Ball bearings of 22×7 mm carry the 12 mm screws of a wafer prober's stage, and at four places a keeper must hold them in their blocks: 600 a year, at 18 to 28 °C. Each block's end has M3 threads on a 22 mm square about the screw's axis; in two blocks a pair of bearings stands 0.3 mm proud and has to be clamped by its outer rings, in the other two a single bearing lies 0.5 mm deep and may float, and the inner rings, 12.5 mm across, must turn free. At the clamped pairs a rubber buffer ring of 14 mm bore and 24 mm outside lies on the keeper and passes on 141 N when the nut reaches the end of its travel; guide blocks 32 mm apart and surfaces 16 mm above and below the axis limit the room.

One flat plate serves all four places: it clamps the bearings that stand proud and merely covers those that float. It is cut by laser from 3 mm 5052 sheet, deburred and anodised.

At 30 mm square it keeps 1 mm from the guide blocks and from the surfaces above and below. The 18 mm bore leaves a 2 mm wide ring of contact on the bearing's outer ring and clears the inner one by 2.75 mm all round. With that much room, and 3.4 mm holes for M3 screws, a laser is accurate enough.

The buffer rests on the face between 18 and 24 mm diameter, about 198 mm², so 141 N press it with 0.7 N/mm². The 5.7 mm button heads of the screws stay 0.7 mm outside the buffer. The corners have a 2 mm radius.

CAD program (OpenSCAD, mm):

```openscad
// Bearing retainer.

$fn = 96;

CLEAR = 3.4;  // clearance hole for an M3 screw
BEARING_LIP = 18;
RETAINER_SCREWS = [for (u = [-11, 11], v = [-11, 11]) [u, v]];
RETAINER_T = 3;
SIDE = 30;
CORNER_R = 2;
eps = 0.01;

module slab(side, t, r) {
    linear_extrude(t)
        offset(r)
            square(side - 2 * r, center = true);
}

module bores(points, d, start, end) {
    for (p = points)
        translate([p[0], p[1], start - eps])
            cylinder(d = d, h = end - start + 2 * eps);
}

difference() {
    slab(SIDE, RETAINER_T, CORNER_R);
    bores([[0, 0]], BEARING_LIP, 0, RETAINER_T);
    bores(RETAINER_SCREWS, CLEAR, 0, RETAINER_T);
}
```
